We need a cover behind the controller board in the upper arm. It shields the board and carries three panel parts: a rocker switch (cut-out 19.2 × 13 mm), a fuse holder (16.8 × 7.8 mm) and a round 12 mm socket. The first two snap into a 2 mm panel and reach 17.5 mm in from its outer face.

Datum is the centre of the board's rear face, x toward the arm's mounting end, y outward. The board is 67 × 46 × 1.6 mm. Against its front face stand the frame's posts, with pilot holes for 3 mm screws, 9.9 mm deep, at its holes (29.5, 18.5) and (-29.5, -7). A processor module 8.1 mm high fills the board's middle. Round it stand plugs and terminals 9.8 to 11 mm high, and one plug of 15 mm at (-29, 3.5). A 9.8 mm plug ends at x = 24.75, beside the hole at (29.5, 18.5). The frame's side plates are 51 mm apart, and the mounting ring begins at x = 35.5. Next to the ring, from x = 26.5 on, the rear panels' screw bosses leave only 46.4 mm, 18.1 to 25.7 mm behind the board. Leads come in from both sides. The load is a thumb on the switch, indoors. Ten a year.

The snap-in parts set the floor at 2 mm. Its outer face lies 30.4 mm behind the board: 17.5 mm for the switch, 8.1 mm for the module, and 4.8 mm between them. The 15 mm plug stands under bare floor.

I print it in PLA, flat on its outer face, so that floor and rim need no support. The rim is only 8 mm high. Beyond it the sides stay open for leads and air. At 69.7 × 45 mm the tray is narrower than the gap between the plates, clears the panels' bosses by 0.7 mm a side, and ends 0.3 mm short of the ring. The post beside the ring stands 0.5 mm out of the rim, which leaves 0.2 mm to the boss there; if they touch, file the post flush with the rim.

Two posts, 9 mm across and 7.6 mm at the tip, reach the board and clamp it on the frame's posts. At 9 mm, the one beside the ring clears the nearest plug by 0.25 mm. A screw from the outer face would have to be about 40 mm long. Instead each post has a 6.6 mm well, and a 3 × 16 mm countersunk screw seats 5.5 mm from the board. That leaves 16 - 5.5 - 1.6 = 8.9 mm of thread in the frame.

The model, in CadQuery:

```python
"""Back cover. It shields the controller, and carries the switch, the fuse and the socket for the sensors or the charger.

The origin lies on the elbow's axis, and z points to the arm's front: the centre of the board's rear face is at (150.5, 0, -11.6).
In CONTROL_HOLES y counts inward.
"""

import cadquery as cq

PLAY = 0.3  # to the mounting ring, and round the screws' heads
SCREW_D, HEAD_D = 3, 6
BOARD_T = 1.6
ARM_TOP = 186
TRAY_X = (116, ARM_TOP)
CONTROL_AT = (150.5, -10)
CONTROL_HOLES = [(29.5, -18.5), (-29.5, 7)]  # two shared with the back cover
BACK_COVER_Z, BACK_COVER_T, BACK_COVER_HALF = -42, 2, 22.5
SWITCH_AT, FUSE_AT, SENSOR_SOCKET_AT = (171, -3.5), (156, 9), (137, 3)  # x, y
SWITCH_CUT = (19.2, 13)
FUSE_CUT = (16.8, 7.8)
SENSOR_SOCKET_D = 12

CONTROL = cq.Workplane(cq.Plane(origin=(CONTROL_AT[0], 0, CONTROL_AT[1]), xDir=(1, 0, 0), normal=(0, 0, -1)))

x0, x1, z = TRAY_X[0], TRAY_X[1] - PLAY, BACK_COVER_Z
board = CONTROL_AT[1] - BOARD_T

cover = (
    cq.Workplane("XY", origin=(x0, 0, z))
    .box(x1 - x0, 2 * BACK_COVER_HALF, 8, centered=(False, True, False))
    .edges("|Z")
    .fillet(3)
    .faces(">Z")
    .workplane(centerOption="CenterOfBoundBox")
    .rect(x1 - x0 - 2 * BACK_COVER_T, 2 * (BACK_COVER_HALF - BACK_COVER_T))
    .cutBlind(-(8 - BACK_COVER_T))
)

# Posts from the board down to the cover's outer face
cover = (
    cover.copyWorkplane(CONTROL.workplane(offset=BOARD_T + 3))
    .pushPoints(CONTROL_HOLES)
    .circle(9 / 2)
    .extrude(board - 3 - z)
    .copyWorkplane(CONTROL.workplane(offset=BOARD_T))
    .pushPoints(CONTROL_HOLES)
    .circle(7.6 / 2)
    .extrude(board - z)
)

# Room for the screws' heads, and countersunk clearance holes under them
seats = CONTROL.workplane(offset=BOARD_T + 5.5)
cover = (
    cover.copyWorkplane(seats)
    .pushPoints(CONTROL_HOLES)
    .circle(HEAD_D / 2 + PLAY)
    .cutBlind(40)
    .copyWorkplane(seats)
    .pushPoints(CONTROL_HOLES)
    .cskHole(SCREW_D + 0.3, HEAD_D, 90, depth=5.5)
)

# Openings for the switch, the fuse and the socket
result = (
    cover.copyWorkplane(cq.Workplane("XY", origin=(0, 0, z)))
    .moveTo(*SWITCH_AT)
    .rect(SWITCH_CUT[1], SWITCH_CUT[0])
    .moveTo(*FUSE_AT)
    .rect(FUSE_CUT[1], FUSE_CUT[0])
    .moveTo(*SENSOR_SOCKET_AT)
    .circle(SENSOR_SOCKET_D / 2 + 0.1)
    .cutBlind(BACK_COVER_T)
)
```
